- Eight of these hang a kiosk's canopy on its ceiling: 800 a year.
- The canopy is a band of 1.5 mm steel sheet, 128 mm high, with a back and a roof; together about 36 kg. Six of the eight stand toward the front, so the two at the rear carry about half of that.
- Datum: the band's inner face, and the top of a standoff with an M4 thread. The standoff's axis is 32 mm inside the band; it is 7.2 mm across.
- Between band and standoff stand a clear screen (2.5 to 7.5 mm from the band, its top 3 mm below the datum) and a steel bar (10 to 15 mm, 1 mm below). Neither may be touched.
- The canopy is lowered on from above, then fixed from above before its roof goes on. It must come off again.
- The welded band may be out of place by half a millimetre.

The tab must reach over the screen and land on the standoff, so it is an angle. One leg, 30 mm high, is welded to the band. The other runs 44 mm inward, with its underside level with the standoff's top, and so clears the bar by 1 mm and the screen by 3 mm.

Each of the two rear tabs carries 36 x 9.81 / 4 = 88 N. At the bend, 28 mm from the standoff's edge, that is about 2,500 N mm. A section 30 mm wide and 3 mm thick has a modulus of 45 mm³, so the stress is 56 MPa, low for S235.

The hole is 5.5 mm for an M4 screw. That gives 0.75 mm each way, more than the band's error. Laser cutting and one fold make the piece, and mild steel welds well to the band.

The model, in OpenSCAD:

```openscad
// Band tab. Welded inside the canopy band, it reaches over the screen's edge to a standoff in the ceiling

$fn = 96;

TAB_W = 30;
TAB_L = 30;
TAB_T = 3;
BAND_TAB_L = 44;
BAND_TAB_HOLE = 32;
CLEAR = 5.5;  // M5
eps = 0.5;

function arc(c, r, from, to, n = $fn / 4) =
    [for (i = [0:n]) let (a = from + (to - from) * i / n) c + r * [cos(a), sin(a)]];

// The section of a sheet bent up at the origin; r is the inside radius.
module strip(length, height, t, r) {
    center = [r + t, r + t];
    polygon(concat(
        [[length, 0], [length, t]],
        arc(center, r, 270, 180),
        [[t, height], [0, height]],
        arc(center, r + t, 180, 270)
    ));
}

difference() {
    rotate([90, 0, 90])
        linear_extrude(TAB_W, center = true)
            strip(BAND_TAB_L, TAB_L, TAB_T, TAB_T);
    translate([0, BAND_TAB_HOLE, -eps])
        cylinder(d = CLEAR, h = TAB_T + 2 * eps);
}
```
